A drone's autopilot must float on soft mounts, away from the rotors' vibration at 49 Hz and above. This part carries it. Sizes count from the part's middle, at its underside.

- Below: four gel mounts, 15 mm across, with M4 threads at (±52, ±30). Each gives 0.25 N/mm sideways and 0.8 N/mm upright.
- Above: the autopilot, 90 x 44 mm, 75 g, stuck down with foam tape in the middle.
- Two stiff 12 mm power leads rise past the edge on the +y side at x = ±16. The nearer one bends at 37 mm radius about a line at y = 13, z = 18. Leave at least 8 mm round them, as the part moves and they do not.
- It goes in through a round opening of 210 mm.
- Natural frequencies: below 30 Hz.
- 50 a year.

A light tray on soft mounts would normally be trimmed to the last gram, but here a little weight helps, because it lowers the natural frequency. Rocking decides how much. On a 1.5 mm sheet of 5052, about 30 g, it would come to an estimated 40 Hz, which misses the limit of 30 by 10 and lies so near 49 that the mounts could double that vibration instead of keeping it out.

So the tray is a plain 3 mm sheet of stainless steel 304, 120 x 76 mm, which weighs about 170 g. It raises the floating parts' moment of inertia about the long axis from some 47 to 103 kg mm², and rocking falls to about 40 x √(47 / 103) = 27 Hz. About the short axis it rises from 131 to 328 kg mm², which gives 25 Hz. Both are estimates and are to be tested. With the autopilot and the mounts' caps, some 0.26 kg floats. Sideways, 1.0 N/mm under that gives about 10 Hz; upright, 3.2 N/mm gives 18 Hz. The price is 140 g more for the drone to lift. The screws are M4 x 6, which leaves 3 mm of thread in the mounts.

The size follows from the mounts: 8 mm of sheet lies outside the hole centres. The sheet is flat, so laser cutting finishes it in one step.

The leads decide the rest. A notch 80 mm wide runs in from the +y edge to y = 23, 1 mm short of the autopilot. From its edge to the nearer lead's skin there are 10 mm. A straight edge at y = 38 would have stood only 0.1 mm from that lead. A slot 8 mm wide lies along the opposite edge.

CAD program (CadQuery, mm):

```python
"""Avionics tray."""

import cadquery as cq

CLEAR = {3: 3.4, 4: 4.5, 5: 5.5, 6: 6.6}
BOARD_SCREWS = [(x, y) for x in (-52, 52) for y in (-30, 30)]
AVIONICS_TRAY, AVIONICS_T, AVIONICS_NOTCH = (120, 76), 3, (40, 23)  # stainless steel, so thick that it rocks below 30 Hz; the notch leaves 10 round the main leads: half width, floor


notch = (
    cq.Workplane("XY", origin=(-AVIONICS_NOTCH[0], AVIONICS_NOTCH[1], 0))
    .box(2 * AVIONICS_NOTCH[0], AVIONICS_TRAY[1] - AVIONICS_NOTCH[1], AVIONICS_T, centered=False)
    .edges("|Z")
    .fillet(8)
)

tray = (
    cq.Workplane("XY")
    .box(*AVIONICS_TRAY, AVIONICS_T, centered=(True, True, False))
    .edges("|Z")
    .fillet(8)
    .cut(cq.Workplane("XY").pushPoints(BOARD_SCREWS).circle(CLEAR[4] / 2).extrude(AVIONICS_T))
    .cut(cq.Workplane("XY").center(0, -29).slot2D(68 + 8, 8).extrude(AVIONICS_T))
    .cut(notch)
)

result = tray
```
